Behind the work surface of a pipetting robot there is an opening 620 mm wide and 121 mm high, bounded by the deck, two posts and the underside of a cross beam. Cables come up through the deck behind it, so a panel has to keep splashed liquid off them. The posts and the beam share one flat front face; the beam's floor is 6.35 mm thick and can take threads from the front. A belt pulley turns in front of the beam, its lowest point 25 mm above the beam's underside, and the moving head passes 28 mm in front of the common face. The panel carries only its own weight, is wiped with 70% ethanol, and is made 300 times a year.

A flat sheet is enough, because the panel only has to stop splashes. It is laser-cut from 1.52 mm aluminium 5052, needs no bend, and is left bare, which ethanol doesn't harm. At 620 × 132.5 × 1.52 mm it weighs about 0.3 kg.

It lies against the front of the beam and spans the full 620 mm between the posts. The lower edge stops 0.5 mm above the deck, so the panel never rests there and its height needs no fitting. The upper edge overlaps the beam by 12 mm, which leaves room for the screws and stays 13 mm below the pulley. The panel keeps its full height of 132.5 mm at the upper left corner too, below the pulley. Cutting that corner back by 64 × 14 mm would go 2 mm deeper than the overlap and leave a slot of 64 × 2 mm open under the beam, through which splashes could reach the cables.

Three 3.4 mm holes, 214 mm apart, take M3 screws into the edge of the beam's floor. They lie 3.2 mm above the beam's underside, at the middle of that floor's thickness.

CAD program (OpenSCAD, mm):

```openscad
// Splash panel.

$fn = 96;

CLEAR = 3.4;  // clearance hole of an M3 screw
SKIN = 1.52;
DECK_TOP = 153;
BEAM_BOTTOM = 274;
WALL = 6.35;
UPRIGHT_LEFT = 310;

// The panel's origin is the middle of its underside.
SPLASH_BOTTOM = DECK_TOP + 0.5;
SPLASH_HIGH = 286 - SPLASH_BOTTOM;  // overlaps the beam from post to post

SCREWS_MIDDLE = -18;
SCREWS_PITCH = 214;
SCREWS_HIGH = BEAM_BOTTOM + WALL / 2 - SPLASH_BOTTOM;

module outline() {
    polygon([
        [-UPRIGHT_LEFT, 0],
        [UPRIGHT_LEFT, 0],
        [UPRIGHT_LEFT, SPLASH_HIGH],
        [-UPRIGHT_LEFT, SPLASH_HIGH]
    ]);
}

// Clearance holes
module cleared() {
    for (i = [-1 : 1])
        translate([SCREWS_MIDDLE + i * SCREWS_PITCH, SCREWS_HIGH])
            circle(d = CLEAR);
}

rotate([90, 0, 0])
    linear_extrude(SKIN, center = true)
        difference() {
            outline();
            cleared();
        }
```
